The cover closes an air cylinder's vented end and carries its position switches. It must come off alone. 1,500 a year. Depths run outward from the joint; +y is the back.

- Housing: 65 mm square, 60 mm bore. The switches must be centred on it.
- Two M3 x 12 screws at (28, 17.5) and (−28, −17.5), 6 mm into the housing.
- Four screw heads, 8.5 mm across and 5 high, stand on the joint on a 53 mm square and stay reachable.
- A moving 24 mm hub on the axis reaches 11 mm deep.
- Circuit board, 54 mm across with a 26 mm hole, seated at 2.5 mm, sliding ±0.3 mm in y; M3 x 6 screws at x ±22.
- Plug on the back: two M3 studs 25 mm apart, 5.2 mm engaged, and a grommet for a 5 mm hole between them.
- Its 2.5 mm wire bundle, 96 mm long inside (75 to a tie on the board, 21 more to the pads), must never touch the hub.
- Housing drillings at (14, 29.8) and (−19, 29) must join the cylinder space.

The wires and the moving hub share one small space, and keeping them apart shapes this part. It is milled from 6061-T6, 13 mm thick, and anodised.

A collar, 28 mm outside and 25 inside, stands round the hub with 0.5 mm of clearance. The well round it is the wire duct, at least 5 mm wide and 7.5 mm deep, and the board closes it. Inside the collar the floor is 1.3 mm thick, which leaves 0.7 mm under the hub at full travel.

A register 59.9 mm across and 4 mm high centres the cover in the bore, and with it the screws that hold the board. The board's recess is 56 mm, so the board can slide.

Four 9.5 mm holes go right through over the housing's screw heads, so cover and housing come off separately. The M3 holes for the plug's studs are blind, so no burr reaches the wires. Two channels 1 mm deep join the housing's drillings to the cylinder.

The part in build123d (millimetres):

```python
"""Cover. z = 0 is the outer face and z = 13 the joint, so a depth from the joint is 13 - z; the register points to +z."""

from build123d import *

SIDE, CORNER_R = 65, 5
COVER_H = 13
TOP_CHAMFER = 0.5
SEAM_CHAMFER = 0.3
HALF = SIDE / 2
CYLINDER_D = 60
PLAY = 0.1
SCREW_PITCH = 53
HEAD_BORE = 9.5
COVER_SCREWS = [(28, 17.5), (-28, -17.5)]
COVER_HEAD_BORE = 6
COVER_HEAD_Z = 7
REGISTER_H = 4
M3, M3_CORE, M3_CLEAR, M3_TAP_L, M3_CORE_L = 3, 2.5, 3.2, 7, 8.5
VENT_X = 14
VENT, BREATHER = (VENT_X, 29.8), (-19, 29)  # the housing's drillings, which the channels join to the cylinder
CHANNEL_W = 4.8
CHANNEL_H = 1
BOARD_D = 54
BOARD_Z = 10.5
BOARD_SCREW_X = 22
RECESS_D = 56
WELL_W = 38
WELL_L = 51
WELL_R = 17
WELL_Z = 3
WIRE_HOLE = 5
COLLAR_D, COLLAR_BORE, COLLAR_FLOOR_Z = 28, 25, 1.3  # a collar in the well keeps the wires from the hub
POST_PITCH = 25
CORNERS = [(x * SCREW_PITCH / 2, y * SCREW_PITCH / 2) for x, y in ((1, 1), (-1, 1), (-1, -1), (1, -1))]
BOARD_SCREWS = [(BOARD_SCREW_X, 0), (-BOARD_SCREW_X, 0)]
BACK_WALL = HALF - WELL_L / 2
UP = (Align.CENTER, Align.CENTER, Align.MIN)
FLIP = Rot(180, 0, 0)
BACK = Plane((0, HALF, 0), x_dir=(-1, 0, 0), z_dir=(0, 1, 0))


def on_back(x, z, out=0):
    """A place on the back face, its z pointing outward."""
    return BACK.location * Pos(-x, z, out)


def inward(place, d):
    """The ends of an air channel that runs from a drilling toward the axis, as far as diameter d."""
    way = Vector(place).normalized()
    return [(end.X, end.Y) for end in (Vector(place) - way, way * d / 2)]


with BuildPart() as cover:
    with BuildSketch():
        RectangleRounded(SIDE, SIDE, CORNER_R)
    extrude(amount=COVER_H)
    chamfer(cover.edges().group_by(Axis.Z)[0], TOP_CHAMFER)
    chamfer(cover.edges().group_by(Axis.Z)[-1], SEAM_CHAMFER)
    Cylinder((CYLINDER_D - PLAY) / 2, COVER_H + REGISTER_H, align=UP)  # centres the switches on the cylinder
    with BuildSketch(Plane.XY.offset(WELL_Z)):
        RectangleRounded(WELL_W, WELL_L, WELL_R)
        Circle(COLLAR_D / 2, mode=Mode.SUBTRACT)
    with BuildSketch(Plane.XY.offset(COLLAR_FLOOR_Z)):
        Circle(COLLAR_BORE / 2)
    with BuildSketch(Plane.XY.offset(BOARD_Z)):
        Circle(RECESS_D / 2)
    with BuildSketch(Plane.XY.offset(COVER_H - CHANNEL_H)):
        for drilling in (VENT, BREATHER):
            SlotArc(Edge.make_line(*inward(drilling, BOARD_D)), CHANNEL_W)
    extrude(amount=COVER_H, mode=Mode.SUBTRACT)
    with Locations(*CORNERS):
        Hole(HEAD_BORE / 2)
    with Locations(*COVER_SCREWS), Locations(FLIP):
        CounterBoreHole(M3_CLEAR / 2, COVER_HEAD_BORE / 2, COVER_HEAD_Z)
    with Locations(Pos(0, 0, BOARD_Z)), Locations(*BOARD_SCREWS):
        CounterBoreHole(M3_CORE / 2, M3 / 2, M3_TAP_L, M3_CORE_L)
    with Locations(on_back(0, COVER_H / 2)):
        Hole(WIRE_HOLE / 2, BACK_WALL + 1)
        with GridLocations(POST_PITCH, 0, 2, 1):
            CounterBoreHole(M3_CORE / 2, M3 / 2, M3_TAP_L, M3_CORE_L)  # blind, so that no burr meets the lead

result = cover.part
```
